- Back half of a toy's rigid head. It holds the speaker and the power switch, and takes a cover panel.
- Datum: split plane through the neck's axis, mid-plane, top of the chassis deck. Depth is counted backward from the split.
- Front half: spigots 4.6 mm wide and 1.2 mm high with pilots for 2.3 mm tapping screws, at ±17 mm, height 73, and ±33 mm, height 38.
- Deck: 3 mm thick, 24.2 mm hole round the neck's axis.
- Speaker: 27 mm, rim 2.2 mm thick, facing backward at depth 22, height 38. A strap with 2.3 × 8 mm tapping screws at ±18.5 mm presses on it from depth 16.5.
- Panel: 37 mm wide, from height 19.5 to 62.3, rim at depth 25.5. Its two 2.3 × 8 mm tapping screws sit at ±12.5 mm, height 42, heads at depth 32.6.
- Slide switch: 11.5 × 5.5 mm, standing on depth 25.5 at height 53.5, leads forward.
- Skin: 2 mm of TPE, moulded 0.4 mm smaller all round than the rigid head, stretched over both halves and glued. The rigid head's outside therefore lies 1.6 mm under the sculpted form.
- Wires: eight of 1.1 mm come up through the neck, four of them to the speaker and the switch.
- Load: its share of 3.1 N m that tips the head on its neck.
- Yearly need: 100,000.

The speaker needs a firm rim and an open path for sound, and the panel needs a flat place to sit. One wall does both. It closes the head at depth 25.5, with the speaker's ring on its inner side, the panel's pocket on its outer side and a 20 mm window between them.

The piece is an ABS moulding with 1.5 mm walls that narrow from the split backward. The speaker drops into a 27.2 mm ring, and two bosses at depth 16.5 carry its strap. The switch sits in a low frame on the panel side, with a slot for its leads. Two 5 mm posts reach out to the panel's screw seats.

The head screws go in from behind through deep wells and seat 3 mm from the split, so 10 mm screws are long enough. Sockets of 4.8 mm take the front half's spigots.

Half of the neck is moulded on, with flanges above and below the deck. The floor is 2.6 mm thick, because it passes the tipping load into the neck.

The part in CadQuery (millimetres):

```python
"""Rear core. Z runs backward from the split, X across and Y up, with the top of the deck at Y = 80.

The sculpted head's shapes have X backward instead, with the split at X = -15, and Z across.
"""

import math
from itertools import accumulate
import cadquery as cq

SKIN, STRETCH = 2, 0.4  # the skins are drawn as moulded, that much smaller all round than their cores
CORE = SKIN - STRETCH
WALL = 1.8
THIN = 1.5
DRAFT = 1
PLAY = 0.1
GAP = 0.3
LEAD_IN = 0.4
SCREW_MEDIUM = 8
PILOT_D, CLEAR_D, BOSS_D, WELL_D = 1.8, 2.5, 5, 5
TUBE_D, SPIGOT_H, SEAT_H = 7.6, 1.2, 3  # the tube round a screw's well, the boss that enters it, where the head bears
SPIGOT_D = 4.6
FAR = 70  # beyond any wall
SKULL = ((-18.5, 131.5, 0), (43.5, 37.5, 43), 6)
BROW = ((-37, 146.5, 0), (16.5, 19.5, 29), 14)
JOWL = ((-36.5, 102.5, 0), (41, 29, 47.5), 25)
TEMPLE = ((-11, 116, 25), (27.5, 29.5, 21), 20, 20)
BRIDGE = [(-44, 153.5, 0, 7.5), (-55.5, 139, 0, 7), (-62, 128, 0, 8.5)]
CHEEK = [(-61, 111, 19, 13), (-54, 106, 29, 15), (-41, 100, 34, 16), (-26, 99, 34, 16.5), (-12, 108, 28, 16)]
CHEEKBONE = [(-65, 116.5, 19, 6.5), (-59.5, 113.5, 29, 8), (-50, 109, 37.5, 8.5), (-37, 104.5, 42, 8.5), (-24, 104.5, 42.5, 8), (-13, 112, 40, 6.5)]
DECK = 80
DECK_T = 3
SPLIT = -15
CORE_LENGTH, CORE_LEVEL = 35, 133  # how far it goes from the split, and the height of the end
CORE_FLOOR, FLOOR_T = 84, 2.6  # the floor is thicker than the walls, since it carries the head on the neck
NECK_D = 24
NECK_FLANGE_D = 30
HEAD_SCREWS = [(side * x, y) for x, y in ((17, 153), (33, 118)) for side in (1, -1)]
SPEAKER_D, SPEAKER_T, SPEAKER_MAGNET, SPEAKER_Y, SPEAKER_DEPTH = 27, 2.2, (14, 2.3), 118, 22
STRAP_SCREWS = 18.5
FOAM_GAP = 1
STRAP_DEPTH = SPEAKER_DEPTH - SPEAKER_T - SPEAKER_MAGNET[1] - FOAM_GAP
PANEL_HALF = [(0, 99.5), (9, 102), (15.5, 109), (18.5, 119), (17.8, 129), (14.5, 137), (8.5, 141.3), (0, 142.3)]
PANEL_OUTLINE = PANEL_HALF + [(-x, y) for x, y in PANEL_HALF[-2:0:-1]]
PANEL_DEPTH = 25.5
PANEL_SEAT = 32.6
PANEL_SCREWS = [(-12.5, 122), (12.5, 122)]
GRILLE_Y = 113.5
GRILLE_WINDOW_D = 20
SWITCH_Y = 133.5
SWITCH = (11.5, 5.5, 5)


def egg(centre, radii, pitch=0, yaw=0):
    (cx, cy, cz), (a, b, c) = centre, radii
    sp, cp = math.sin(math.radians(pitch)), math.cos(math.radians(pitch))
    sw, cw = math.sin(math.radians(yaw)), math.cos(math.radians(yaw))
    ax, ay, az = cp * cw / a, -sp / a, -cp * sw / a
    bx, by, bz = sp * cw / b, cp / b, -sp * sw / b
    gx, gy, gz = sw / c, 0, cw / c

    def outside(x, y, z):
        x, y, z = x - cx, y - cy, z - cz
        u, v, w = x * ax + y * ay + z * az, x * bx + y * by + z * bz, x * gx + y * gy + z * gz
        size = math.hypot(u, v, w)
        return size * (size - 1) / math.hypot(u / a, v / b, w / c) if size > 0.01 else -min(radii)
    return outside


def faired(rows, steps):
    """The rows of numbers, with a smooth run of steps from each to the next."""
    ends = [[2 * a - b for a, b in zip(rows[0], rows[1])], *rows, [2 * a - b for a, b in zip(rows[-1], rows[-2])]]
    return [[b + t / 2 * (c - a + t * (2 * a - 5 * b + 4 * c - d + t * (3 * (b - c) + d - a))) for a, b, c, d in zip(*ends[k:k + 4])]
            for k in range(len(rows) - 1) for t in (i / steps for i in range(steps))] + [list(rows[-1])]


def rope(beads):
    row = [(bead[:3], bead[3]) for bead in faired(beads, 8)]

    def outside(*point):
        gaps = [math.dist(point, centre) - radius for centre, radius in row]
        k = min(max(gaps.index(min(gaps)), 1), len(gaps) - 2)
        a, b, c = gaps[k - 1:k + 2]
        bow = a - 2 * b + c
        return b - (a - c) ** 2 / (8 * bow) if abs(a - c) < 2 * bow else min(a, b, c)
    return outside


def blended(first, *others):
    """The first form with the others, each (radius, form), run into it; a negative radius keeps only what lies in both."""
    def outside(*point):
        a = first(*point)
        for radius, form in others:
            b = form(*point)
            fill = max(1 - abs((a - b) / radius), 0) ** 2 * radius / 4
            a = (min(a, b) if radius > 0 else max(a, b)) - fill
        return a
    return outside


def paired(form):
    return lambda x, y, z: form(x, y, math.hypot(z, 0.8))


def sunk(form, depth):
    return lambda *point: form(*point) + depth


def reach(form, start, way):
    """How far it is from a point inside the form to its surface."""
    gap = lambda t: form(start[0] + way[0] * t, start[1] + way[1] * t, start[2] + way[2] * t)
    near, inner = 0, gap(0)
    while (outer := gap(far := near + max(-inner, 1))) < 0:
        near, inner = far, outer
    for _ in range(5):
        t = near - inner * (far - near) / (outer - inner)
        if abs(miss := gap(t)) < 0.002:
            break
        near, inner, far, outer = (t, miss, far, outer) if miss < 0 else (near, inner, t, miss)
    return t


def ring(points):
    """A smooth closed line in two halves of unlike pace, whose ends keep a loft from twisting."""
    count, half = len(points), len(points) // 2
    at = lambda k: points[k % count]
    way = lambda k: ((at(k + 1) - at(k - 1)) * 8 - (at(k + 2) - at(k - 2))) * (1 / 12)
    return cq.Wire.assembleEdges([
        cq.Edge.makeSpline(
            [at(k + i) for i in range(half + 1)],
            tangents=[way(k) * (1 / pace), way(k + half) * (1 / pace)],
            parameters=[pace * i for i in range(half + 1)],
            scale=False,
        )
        for k, pace in ((0, 1), (half, 2))
    ])


def widened(outline, by):
    """A closed counter-clockwise outline moved outward all round."""
    points, moved = [cq.Vector(*p) for p in outline], []
    for a, p, b in zip(points[-1:] + points, points, points[1:] + points[:1]):
        way = ((b - p).normalized() + (p - a).normalized()).normalized()
        moved.append(p + cq.Vector(way.y, -way.x, 0) * by)
    return moved


def loss(height, draft=DRAFT):
    return abs(height) * math.tan(math.radians(draft))


def prism(outline, z0, z1, grow=0, draft=DRAFT):
    """A smooth outline from z0, where it is larger by grow, narrowing by its draft to z1."""
    marks = [0, *accumulate(math.dist(a, b) for a, b in zip(outline, outline[1:] + outline[:1]))]
    wires = []
    for z, by in ((z0, grow), (z1, grow - loss(z1 - z0, draft))):
        points = [p + cq.Vector(0, 0, z) for p in widened(outline, by)]
        wires.append(cq.Wire.assembleEdges([cq.Edge.makeSpline(points, periodic=True, parameters=marks)]))
    return cq.Solid.makeLoft(wires, True)


def post(at, root, tip, d, draft=DRAFT / 2):
    """A boss or a cored hole along Z that has the diameter d at its tip."""
    start, way = cq.Vector(*at, root), cq.Vector(0, 0, math.copysign(1, tip - root))
    if draft:
        return cq.Solid.makeCone(d / 2 + loss(tip - root, draft), d / 2, abs(tip - root), start, way)
    return cq.Solid.makeCylinder(d / 2, abs(tip - root), start, way)


def bore(at, z0, z1, d):
    return post(at, z0, z1, d, 0)


def pilot(at, mouth, end):
    """The cored hole for a tapping screw, which narrows from its mouth."""
    return post(at, mouth - 0.5, end, PILOT_D + 0.05 - 2 * loss(end - mouth, DRAFT / 2))


def countersink(at, mouth, way, d, size=LEAD_IN):
    """The lead-in of a hole that runs that way from its mouth."""
    return post(at, mouth, mouth + way * size, d, 45)


def socket(at, depth, d):
    """The hole in a parting face that takes a spigot."""
    return [post(at, -1, depth + PLAY, d, DRAFT / 2 if depth > 3 else 0), countersink(at, 0, 1, d)]


FACE = paired(blended(egg(*SKULL), (8, egg(*BROW)), (10, egg(*JOWL)), (10, egg(*TEMPLE)), (5, rope(BRIDGE)), (4, rope(CHEEK)), (4, rope(CHEEKBONE))))


def core_form(depth, spokes=48):
    """The rear half of the head, that deep under the skin, as sections that only shrink from the split on."""
    form, length = sunk(FACE, CORE + depth), CORE_LENGTH - depth
    angles = [2 * math.pi * i / spokes for i in range(spokes)]
    rays = [cq.Vector(math.sin(a), -math.cos(a), 0) for a in angles]
    radii, sections, last = [FAR] * spokes, [], 0
    for k in range(15):
        z = length * math.sin(k / 14 * 1.25) / math.sin(1.25) - (depth > 0 and k == 0)
        radii = [min(r - loss(z - last, 3 * DRAFT), reach(form, (SPLIT + z, CORE_LEVEL, 0), (0, ray.y, ray.x))) for r, ray in zip(radii, rays)]
        sections.append(ring([cq.Vector(0, CORE_LEVEL, z) + ray * r for r, ray in zip(radii, rays)]))
        last = z
    return cq.Solid.makeLoft(sections)


def core_body(depth):
    """The form with the flat under the core and the pocket for the panel."""
    level = CORE_FLOOR + depth * FLOOR_T / THIN
    under = (
        cq.Workplane("YZ")
        .polyline([(50, -FAR), (level - loss(FAR), -FAR), (level + loss(FAR), FAR), (50, FAR)])
        .close()
        .extrude(60, both=True)
    )
    pocket = prism(PANEL_OUTLINE, 50, PANEL_DEPTH - depth, depth + GAP + loss(50 - PANEL_DEPTH))
    return cq.Workplane(obj=core_form(depth)).cut(under).cut(pocket)


def neck_half():
    """Half of the neck, with a flange over the chassis deck and one under it."""
    r, flange, top, under = NECK_D / 2, NECK_FLANGE_D / 2, DECK + PLAY / 2, DECK - DECK_T - GAP
    return (
        cq.Workplane("XY")
        .polyline([
            (0, CORE_FLOOR + 1.2), (r, CORE_FLOOR + 1.2), (r, top + 2.2), (flange, top + 1.8), (flange, top + 0.15),
            (r, top), (r, under), (flange, under - 0.15), (flange, under - 2), (0, under - 2.8),
        ])
        .close()
        .revolve(180, (0, 0, 0), (0, -1, 0))
    )


def neck_bore():
    return cq.Solid.makeCylinder(NECK_D / 2 - WALL, CORE_FLOOR + 4 - (DECK - 10), cq.Vector(0, DECK - 10, 0), cq.Vector(0, 1, 0))


floor = PANEL_DEPTH - THIN
straps = [(x, SPEAKER_Y) for x in (STRAP_SCREWS, -STRAP_SCREWS)]
inside = [*(post(at, FAR, -2, TUBE_D) for at in HEAD_SCREWS), *(post(at, FAR, STRAP_DEPTH, BOSS_D) for at in straps), post((0, SPEAKER_Y), FAR, SPEAKER_DEPTH - 2, SPEAKER_D + 2.6)]
cavity = core_body(THIN)
for solid in inside:
    cavity = cavity.cut(solid)

core = core_body(0).union(neck_half()).cut(cavity)
for at in PANEL_SCREWS:
    core = core.union(post(at, PANEL_DEPTH - 0.5, PANEL_SEAT - THIN, BOSS_D))

switch_frame = (
    cq.Sketch()
    .rect(SWITCH[0] + 2.9, SWITCH[1] + 2.9)
    .vertices()
    .fillet(1)
    .reset()
    .rect(SWITCH[0] + 2 * PLAY, SWITCH[1] + 2 * PLAY, mode="s")
)
core = core.union(cq.Workplane("XY", origin=(0, SWITCH_Y, PANEL_DEPTH)).placeSketch(switch_frame).extrude(2.5))

switch_pocket = cq.Workplane("XY", origin=(0, SWITCH_Y - 2, 10)).rect(8.6, 7).extrude(floor - PLAY - 10, taper=DRAFT / 2)
switch_slot = cq.Workplane("XY", origin=(0, SWITCH_Y, floor - 1)).rect(8, 2.4).extrude(PANEL_DEPTH + 1 - (floor - 1))

holes = [neck_bore(), post((0, SPEAKER_Y), 10, SPEAKER_DEPTH, SPEAKER_D + 0.2), *(post(at, FAR, SEAT_H, WELL_D) for at in HEAD_SCREWS)]
holes += [post((0, SPEAKER_Y), 10, floor - GAP, SPEAKER_D - 3), switch_pocket]
holes += [hole for at in HEAD_SCREWS for hole in socket(at, SPIGOT_H, SPIGOT_D + 2 * PLAY)]
holes += [post((0, GRILLE_Y + 2.5), 10, PANEL_DEPTH + 1, GRILLE_WINDOW_D), switch_slot]
holes += [bore(at, -1, FAR, CLEAR_D) for at in HEAD_SCREWS]
holes += [pilot(at, STRAP_DEPTH, floor + 0.6) for at in straps]
holes += [post(at, FAR, PANEL_SEAT - SCREW_MEDIUM - 0.6, PILOT_D - PLAY / 2) for at in PANEL_SCREWS]
for hole in holes:
    core = core.cut(hole)

result = core
```
